Design the hull-side half of a track idler wheel, free-running, for a small indoor robot. All distances run from the joint plane with the outer half toward the hull.

The outer half offers a 9.5 bore, 2.2 deep, to centre on, and three pilot holes at radius 8.6, 120 degrees apart, for 2.2 x 16 tapping screws (heads 4.2 x 1.8) that need 7 mm of grip there. A 4 x 9 x 4 flanged bearing sits on the axle from 7.8 to 11.8; its flange is 10.3 across and 1 thick, on the hull side. The outer half already locates the wheel endways, so this bearing must not be gripped along the axle. A 6 mm tube runs through the hub.

The track's barrels pass at radius 24.46. Its guide horns on this side lie from 0.4 to 2.6 from the joint and reach in to radius 20.4. A stalled track loads the wheel with 19 N, about half of it here. Yearly need: 6,000.

The bearing must hold this half radially and leave it free endways. So its seat is 9.03 mm, a sliding fit, and the hub's face stops 0.3 mm short of the flange. The shoulder behind the bearing is 1.3 mm away.

The piece is moulded in ABS as a dished wheel with a 2 mm web, six ribs and 1 degree as the basis of its draft. The rim's radius is 24.4 mm, just under the track's barrels. It is 8 mm wide and ends 3 mm from the joint, 0.4 clear of the guide horns, so it also keeps the track in line.

A 9.4 mm spigot, 2 mm long, centres the outer half. Three 5 mm bosses carry the screws through 2.3 mm holes. The web is set 2 mm in from the rim's edge, which sinks the screw heads and leaves 7 mm of thread for the other half.

CAD program (build123d, mm):

```python
"""Idler inner half. z = 0 is the rim's edge on the hull side, and z runs toward the joint plane, at z = 11."""

import math
from build123d import *

CUT = Mode.SUBTRACT
WHEEL_WALL = 2
IDLER_R, IDLER_X, IDLER_JOINT_X = 24.4, (47, 82), 58
IDLER_RIM, IDLER_WEB, IDLER_SEAT = (8, 12.5), (2, 2.5), (0.5, 4.5)  # inner half, outer half
IDLER_HUB_R = 6.6
IDLER_SPIGOT = (9.4, 2)
IDLER_SCREW_R = 8.6
IDLER_BOSS_D = 5
IDLER_HOLE = 2.5
DRAFT, ROOT_R = 1, 0.5
BEARING = (4, 9, 4)
BEARING_SLIP = 0.03


def outline(points, plane=Plane.XY):
    return plane * Face(Wire.make_polygon(points))


def turned(profile, mode=Mode.ADD):
    """Revolves (radius, z) corners about z; a third number rounds its corner."""
    section = outline([corner[:2] for corner in profile], Plane.XZ)
    for r, z, rounding in [corner for corner in profile if len(corner) == 3]:
        section = section.fillet_2d(rounding, section.vertices().sort_by_distance((r, 0, z))[:1])
    revolve(section, Axis.Z, mode=mode)


def around(radius, count, start=0):
    return [(radius * math.cos(a), radius * math.sin(a)) for a in (math.radians(start + k * 360 / count) for k in range(count))]


def lean(height):
    return height * math.tan(math.radians(DRAFT))


def cored(d, floor, mouth, places):
    """Moulded holes, d at their floor and drafted toward their mouth."""
    radii = [d / 2, d / 2 + 0.6 * lean(abs(mouth - floor))]
    with Locations(*[(x, y, (floor + mouth) / 2) for x, y in places]):
        Cone(*(radii if mouth > floor else radii[::-1]), abs(mouth - floor), mode=CUT)


def idler_frame(rim, web, joint):
    """Rim, six ribs and three screw bosses of an idler half."""
    inside, back = IDLER_R - WHEEL_WALL, web + WHEEL_WALL
    turned([(IDLER_R, 0), (IDLER_R - lean(rim) * 0.8, rim), (inside + lean(rim) * 0.8, rim), (inside, back, ROOT_R),
            (inside - 1.5, back), (inside - 1.5, web), (inside, web, ROOT_R), (inside + 0.4, 0)])
    for k in range(6):
        section = outline([(-0.6, web + 0.5), (0.6, web + 0.5), (0.6 - lean(rim - back), rim - 1), (lean(rim - back) - 0.6, rim - 1)], Plane.YZ.offset(IDLER_HUB_R - 0.8))
        extrude(Rot(0, 0, 30 + 60 * k) * section, inside - IDLER_HUB_R + 1.5)
    with Locations(*[(x, y, (back - 1.5 + joint) / 2) for x, y in around(IDLER_SCREW_R, 3)]):
        Cone(IDLER_BOSS_D / 2 + lean(joint) * 0.3, IDLER_BOSS_D / 2 - lean(joint) * 0.3, joint - back + 1.5)


rim, web, seat, joint = IDLER_RIM[0], IDLER_WEB[0], IDLER_SEAT[0], IDLER_JOINT_X - IDLER_X[0]
seat_r, spigot_r, end = (BEARING[1] + BEARING_SLIP) / 2, IDLER_SPIGOT[0] / 2, joint + IDLER_SPIGOT[1]
with BuildPart() as half:
    turned([(seat_r + 0.3, seat), (IDLER_HUB_R - 0.5, seat), (IDLER_HUB_R - 0.3, web, ROOT_R), (IDLER_R - 1, web), (IDLER_R - 1, web + WHEEL_WALL), (IDLER_HUB_R, web + WHEEL_WALL, ROOT_R),
            (IDLER_HUB_R - lean(joint), joint), (spigot_r, joint), (spigot_r, end - 0.3), (spigot_r - 0.3, end), (spigot_r - 1.1, end),
            (spigot_r - 0.9, seat + BEARING[2]), (seat_r - 0.2, seat + BEARING[2]), (seat_r, seat + BEARING[2] - 1), (seat_r, seat + 0.3)])
    idler_frame(rim, web, joint)
    cored(IDLER_HOLE - 0.2, web, joint, around(IDLER_SCREW_R, 3))

result = half.part
```
